A white shell, 2.5 mm thick, covers the front of a robot's right thigh, and a slot above the knee is to be filled by a dark panel that also carries two light strips. In front view, with distances from the robot's midplane and heights from the floor, the slot's nominal corners are (96, 579), (152, 577), (146, 694) and (76, 631); the shell is cut 0.25 mm wider all round. Each strip is 5 mm wide and is bonded in from behind. One runs through (115, 588), (108, 612) and (96, 631), the other through (138, 589), (136, 622) and (127, 652). At heights of 580, 625 and 680 the shell's front is flat from 91 to 156, from 82 to 154 and from 77 to 152 mm from the midplane, and lies 127, 123 and 118 mm ahead of the waist's axis. To each side of the flat it folds back, by 26, 32 and 37 mm over a width of 27, 33 and 41 mm, and the folds are rounded to 9 mm. The panel follows the shell's folded surface and must not fall out when pushed from the front. 20 a year.

A push from the front loads the glue, so I run the bond round the whole edge. The panel goes in from inside, and a flange 2.5 mm wide all round is bonded behind the shell's wall.

It is sintered in PA12, because its face follows the folds of the thigh, and painted black before it goes in. That keeps the border with the white sharp. The flange and the back are masked, as is the shell's inside round the slot, because glue on paint holds no better than the paint.

The face lies 1 mm below the shell's surface, so the slot's edge frames it. The panel is 3.2 mm thick and the flange 1.5 mm, with 0.2 mm left for glue.

Two bent slots, 5.5 mm wide, take the light strips with 0.25 mm to each side. The panel's back runs parallel to the shell, which gives the strips' own flanges an even seat.

CAD program (build123d, mm):

```python
"""Right thigh inset."""

import math
from bisect import bisect
from functools import cache
from itertools import accumulate
from build123d import *

X, Y, Z = Vector(1, 0, 0), Vector(0, 1, 0), Vector(0, 0, 1)
WALL = 2.5
BOND = 0.2  # glue line between two layers
FIT, FLANGE = 0.25, 2.5  # an inlay's gap all round in its slot, and the flange by which it is bonded
FAR = 400


class Skin:
    def __init__(self, *rows, facets=False, relief=None, step=24, points=8, ruled=False, dome=False, focus=0):
        self.rows, self.facets, self.relief, self.step, self.points, self.ruled, self.dome, self.focus = rows, facets, relief, step, points, ruled, dome, focus


def even_rows(rows, step):
    """Rows at even steps, on curves that pass through the given ones and never overshoot them."""
    runs = [math.hypot(b[0] - a[0], sum(abs(v - u) for u, v in zip(a[1:5], b[1:5])) / 4) for a, b in zip(rows, rows[1:])]
    rates = [[(v - u) / h for u, v in zip(a, b)] for a, b, h in zip(rows, rows[1:], runs)]
    slopes = [rates[0], *([2 * p * q / (p + q) if p * q > 0 else 0 for p, q in zip(a, b)] for a, b in zip(rates, rates[1:])), rates[-1]]
    starts, count, out = [0, *accumulate(runs)], max(round(sum(runs) / step), 3), []
    for i in range(count + 1):
        k = min(bisect(starts, i * starts[-1] / count) - 1, len(runs) - 1)
        t, h = (i * starts[-1] / count - starts[k]) / runs[k], runs[k]
        out.append([(1 + 2 * t) * (1 - t) ** 2 * a + t * (1 - t) ** 2 * h * p + t * t * (3 - 2 * t) * b + t * t * (t - 1) * h * q
                    for a, b, p, q in zip(rows[k], rows[k + 1], slopes[k], slopes[k + 1])])
    return out


def inset_rows(skin, inset):
    """The rows of the surface that lies inset under the skin; it runs a little past the skin's open ends."""
    rows = skin.rows if skin.ruled else even_rows(skin.rows, skin.step)
    out, last = [], len(rows) - 1
    for k, row in enumerate(rows):
        below, above = rows[max(k - 1, 0)], rows[min(k + 1, last)]
        flares = [s * (above[i] - below[i]) / (above[0] - below[0]) for i, s in zip(range(1, 5), (-1, 1, -1, 1))]
        rise = inset * math.sin(math.atan(sum(flares) / 4))
        if k == 0 or k == last and not skin.dome:
            rise = inset * (0.2 if k else -0.2)
        edges = [row[i] + s * (flare * rise - inset * math.hypot(1, flare)) for i, s, flare in zip(range(1, 5), (-1, 1, -1, 1), flares)]
        out.append((row[0] + rise, *edges, *(v - 0.58 * inset * skin.facets for v in row[5:])))
    return out


def oval_point(skin, row, angle):
    z, x0, x1, y0, y1, front_power, back_power = row
    across, ahead = math.sin(angle), math.cos(angle)
    power = front_power if ahead > 0 else back_power
    reach = (abs(across) ** power + abs(ahead) ** power) ** (-1 / power)
    x, y = (x0 + x1 + (x1 - x0) * reach * across) / 2, (y0 + y1 - (y1 - y0) * reach * ahead) / 2
    return Vector(*(skin.relief(x, y, z) if skin.relief else (x, y)), z)


def oval_section(skin, row):
    count = 4 * skin.points
    angles = [math.pi * (2 * k / count - 1) for k in range(count)]
    spots = [oval_point(skin, row, a - skin.focus * math.sin(a) + 0.1 * (not skin.focus)) for a in angles]
    return Wire([Edge.make_spline(spots, periodic=True, parameters=list(range(count + 1)))])


def facet_section(row, inset):
    z, x0, x1, y0, y1, a, b = row
    r, back = 9 - inset, 0.9 * min(a, b)
    points = [(x0 + a, y0), (x1 - a, y0), (x1, y0 + b), (x1, y1 - back), (x1 - back, y1), (x0 + back, y1), (x0, y1 - back), (x0, y0 + b)]
    sharp = Face(Wire.make_polygon([(x, y, z) for x, y in points]))
    return sharp.fillet_2d(r, sharp.vertices()).outer_wire()


@cache
def body(skin, inset=0):
    rows = inset_rows(skin, inset)
    return Solid.make_loft([facet_section(row, inset) if skin.facets else oval_section(skin, row) for row in rows], skin.ruled)


def flat_outline(points, radius=0):
    face = Face(Wire.make_polygon([(u, v, 0) for u, v in points]))
    return face.fillet_2d(radius, face.vertices()) if radius else face


def from_front(points, y0=-FAR, y1=FAR, radius=0):
    """The prism along y through an outline of (x, z)."""
    return Solid.extrude(Plane((0, y0, 0), X, -Y) * flat_outline(points, radius), Y * (y1 - y0))


def stroke(path, width):
    """The outline of a line of that width."""
    spots = [Vector(*p) for p in path]
    ways = [(b - a).normalized() for a, b in zip(spots, spots[1:])]
    mitres = [(a + b).cross(Z) * (width / 2 / (1 + a.dot(b))) for a, b in zip(ways[:1] + ways, ways + ways[-1:])]
    return [tuple(p + m)[:2] for p, m in zip(spots, mitres)] + [tuple(p - m)[:2] for p, m in zip(spots[::-1], mitres[::-1])]


def widened(outline, by):
    """An outline, pushed out all round."""
    spots = [Vector(*p) for p in outline]
    ways = [(b - a).normalized() for a, b in zip(spots, spots[1:] + spots[:1])]
    by *= math.copysign(1, sum(a.cross(b).Z for a, b in zip(spots, spots[1:] + spots[:1])))
    return [tuple(p + (a + b).cross(Z) * (by / (1 + a.dot(b))))[:2] for p, a, b in zip(spots, ways[-1:] + ways, ways)]


def remove(*solids):
    add(list(solids), mode=Mode.SUBTRACT)


def clipped(solid, skin, inset):
    return (solid & body(skin, inset)).solids()[0]


def inlay(skin, inset, prism, wall=WALL, inner=None):
    """A light with a flat back, or a dark panel that ends at inner. It goes into its slot from inside, and its flange is bonded behind the wall; prism gives its outline, grown by so much."""
    with BuildPart() as piece:
        add(clipped(prism(0), skin, inset))
        add(clipped(prism(FLANGE), skin, wall + BOND))
        if inner:
            remove(body(skin, inner))
    return piece.part


LIGHT_W = 5
THIGH_SKIN = Skin((545, 73, 181, -130, 16, 22, 22), (580, 64, 183, -127, 24, 27, 26), (625, 49, 187, -123, 36, 33, 32), (680, 36, 193, -118, 50, 41, 37), (760, 31, 196, -108, 68, 45, 38),
                  (830, 32, 192, -97, 72, 50, 42), (880, 35, 180, -88, 68, 54, 44), facets=True, step=45)
THIGH_INSET, THIGH_INSET_BACK, PANEL_BACK = [(96, 579), (152, 577), (146, 694), (76, 631)], -100, 4.2
THIGH_LIGHTS = ([(115, 588), (108, 612), (96, 631)], [(138, 589), (136, 622), (127, 652)])


def thigh_inset(grow):
    return from_front(widened(THIGH_INSET, grow), y1=-60)


def thigh_light(k, grow):
    return from_front(widened(stroke(THIGH_LIGHTS[k], LIGHT_W), grow), y1=THIGH_INSET_BACK)


@cache
def make_left_thigh_inset():
    with BuildPart() as inset:
        add(inlay(THIGH_SKIN, 1, thigh_inset, inner=PANEL_BACK))
        remove(thigh_light(0, FIT), thigh_light(1, FIT))
    return inset.part


part = make_left_thigh_inset()

with BuildPart() as other:
    add(mirror(part, Plane.YZ, mode=Mode.PRIVATE))

result = other.part
```
